- Carries the display case of a measuring machine on top of its post.
- Datum: the post's axis. The post is round steel, 36 across, and its end is already cut at the case's tilt.
- The case's floor is 1.5 mm aluminium sheet with 4.5 holes at (±45, ±65). Its screws, M4 × 6, can be driven only from inside the case.
- The case is 280 × 210, and its far side is 185 from the post.
- Load: 100 N from a hand leaning on that side.
- Nothing sharp may stick out underneath, where hands steady the case.
- 10 a year.

The screws come from inside the case, so the tray itself must hold the threads. That sets its thickness: an M4 × 6 screw leaves 4.5 below the sheet, and a 5 mm plate takes all of it with no tip showing. Loose nuts would need a second hand below.

Leaning gives 100 × 185 = 18.5 N m beside the post. The post holds the plate over only 36 of its 150 width. Counting no more than that, it is 18,500 / (36 × 5² / 6) = 123 MPa, about half of the 235 at which mild steel yields, so no ribs are needed. At 110 × 150 the plate has 10 outside each screw's centre, and its corners are rounded by 6. Mild steel lets it be welded straight to the post. It is laser-cut, tapped, tumbled to take the edges off, and painted together with the welded support.

The model, in OpenSCAD:

```openscad
// Counter tray.

$fn = 96;

TRAY = [110, 150];
TRAY_T = 5;
TRAY_R = 6;
TRAY_SCREWS = [for (x = [-45, 45], y = [-65, 65]) [x, y]];
TRAY_SCREW_D = 4;
eps = 0.01;


module oblong(size, r) {
    offset(r)
        square([size[0] - 2 * r, size[1] - 2 * r], center = true);
}


difference() {
    linear_extrude(TRAY_T)
        oblong(TRAY, TRAY_R);
    for (at = TRAY_SCREWS)
        translate([at[0], at[1], -eps])
            cylinder(d = TRAY_SCREW_D, h = TRAY_T + 2 * eps);
}
```
